Design the cross frame that stands behind a drone's fuel tank, with its front face at y 322 mm and glued into a shell about 239 mm wide inside, from z 231 to 440. The tank ends at y 315 and leans on two soft pads, each 30 mm wide and 60 mm high, at x ±75, z 337, with up to 55 N; its lid, 112 x 76 with round ends and centred at x 0, z 337, must come out rearwards through the frame, while cables cross at z 416 between x -9 and 22. An equipment deck, 4 mm thick with its underside at z 272, plugs in from behind with two 24 mm tabs at x ±25, and 30 mm wide seam tapes run along keel and crown; petrol vapour is present, and the yearly need is 100.

Everything here can be cut from a flat sheet, so I laser-cut 4 mm birch plywood and varnish it against fuel and damp. It is light, glues well and needs no tooling.

The outline follows the shell's inside over the frame's full thickness, taking the smaller section, so that it seats without forcing. The lid's window is 116 x 80 mm: 2 mm clear on every side. It leaves solid wood behind both tank pads.

A second window, 110 x 36 mm, passes the cables and saves weight. A 13 mm bridge remains between the two. The deck's tabs enter slots of 24.25 x 4.25 mm, which locate it while the glue sets. Notches 32 mm wide and 2 mm deep at top and bottom let the seam tapes run through unbroken.

The part in build123d (millimetres):

```python
"""Tail frame. Its front face is drawn at y = 0, which is y 322 in the drone; x and z are the drone's."""

import math
from build123d import *

CUT = Mode.SUBTRACT
FUSELAGE = [(y, half, top, bottom, (top + bottom) / 2, full) for y, half, top, bottom, full in (
    # y, half width, top, bottom, fullness (2 is an ellipse)
    (-882, 0, 305, 305, 2), (-868, 28, 330, 281, 2), (-820, 64, 364, 254, 2.05), (-740, 103, 404, 232, 2.1),
    (-600, 141, 458, 214, 2.25), (-400, 156, 494, 208, 2.4), (-200, 154, 497, 209, 2.6), (0, 146, 478, 212, 2.8),
    (200, 134, 453, 219, 2.8), (400, 112, 434, 238, 2.8), (600, 82, 413, 262, 2.5), (740, 56, 392, 283, 2.3))]
FUSELAGE_WALL = 1.5
LINING = FUSELAGE_WALL + 0.2  # the depth of what is glued inside the shells
TAPE_W = 30
TAPE_NOTCH = 2
PLY = 4
TAIL_FRAME_Y = 322
ENGINE_DECK_Z = 272
TAB = 24
ENGINE_TAB_X = 25
TANK_Z = 337
TANK_MOUTH = (84, 48)
TANK_RIM = 14


def block(x0, x1, y0, y1, z0, z1):
    return Solid.make_box(x1 - x0, y1 - y0, z1 - z0, Plane((x0, y0, z0)))


def curve(points, closed=False):
    count = len(points) - (not closed)
    return Edge.make_spline([Vector(p) for p in points], periodic=closed, parameters=[k / count for k in range(count + 1)])


def blend(rows, y):
    """A hull's sizes at y, on smooth curves through its rows that close round at the nose."""
    s = [math.sqrt(r[0] - rows[0][0]) for r in rows]
    v = math.sqrt(max(y - rows[0][0], 0))
    k = min(sum(a <= v for a in s) - 1, len(s) - 2)
    h = s[k + 1] - s[k]
    t = (v - s[k]) / h

    def slope(i, c):
        p, q = ((rows[j + 1][c] - rows[j][c]) / (s[j + 1] - s[j]) for j in (max(i - 1, 0), min(i, len(s) - 2)))
        return 2 * p * q / (p + q) if p * q > 0 else 0

    return [(1 - t) ** 2 * ((1 + 2 * t) * rows[k][c] + t * h * slope(k, c)) + t * t * ((3 - 2 * t) * rows[k + 1][c] + (t - 1) * h * slope(k + 1, c)) for c in range(1, 6)]


def hull_row(rows, y, inset=0.0):
    """Half width, top, bottom, widest line and fullness at y, `inset` under the outer face."""
    near = [(blend(rows, y + inset * math.sin(a)), inset * math.cos(a)) for a in (math.radians(d) for d in range(-84, 85, 6))] if inset else [(blend(rows, y), 0)]
    least, most = (min, max) if inset >= 0 else (max, min)
    return (least(r[0] - d for r, d in near), least(r[1] - d for r, d in near), most(r[2] + d for r, d in near), *blend(rows, y)[3:])


def hull_point(row, angle):
    half, top, bottom, mid, full = row
    c, s = math.cos(math.radians(angle)), math.sin(math.radians(angle))
    r = (abs(c) ** full + abs(s) ** full) ** (-1 / full)
    return half * r * c, mid + (top - mid if s > 0 else mid - bottom) * r * s


def hull_section(rows, y0, y1, inset):
    """The largest outline (x, z) that fits in a hull from y0 to y1."""
    a, b = hull_row(rows, y0, inset), hull_row(rows, y1, inset)
    mid = (a[3] + b[3]) / 2
    points = [min(hull_point(a, t), hull_point(b, t), key=lambda p: math.hypot(p[0], p[1] - mid)) for t in (90 + 360 * k / 32 for k in range(32))]
    return Face(Wire([curve(points, closed=True)]))


y = TAIL_FRAME_Y
thick = PLY
top = None
windows = [(0, TANK_Z, *(size + 2 * TANK_RIM + 4 for size in TANK_MOUTH), 30), (0, 408, 110, 36, 16)]
tabs = [(ENGINE_TAB_X, ENGINE_DECK_Z)]
holes = ()
mortises = ()

_, high, low, *_ = hull_row(FUSELAGE, y + thick / 2, LINING)
with BuildPart() as part:
    with BuildSketch(Plane.XZ):
        add(hull_section(FUSELAGE, y, y + thick, LINING))
        if top:
            with Locations((0, top)):
                Rectangle(400, 300, align=(Align.CENTER, Align.MIN), mode=CUT)
        for x, z, w, h, r in windows:
            with Locations((x, z)):
                RectangleRounded(w, h, r, mode=CUT)
        for x, z, w, h in (*mortises, *[(x, z + PLY / 2, TAB, PLY) for x, z in tabs]):
            with Locations((x, z), (-x, z)):
                Rectangle(w + 0.25, h + 0.25, mode=CUT)
        for x, z, d in holes:
            with Locations((x, z)):
                Circle(d / 2, mode=CUT)
    extrude(amount=-thick)
    add([block(-TAPE_W / 2 - 1, TAPE_W / 2 + 1, -1, thick + 1, *z) for z in ((0, low + TAPE_NOTCH), (high - TAPE_NOTCH, 600))], mode=CUT)

result = part.part
```
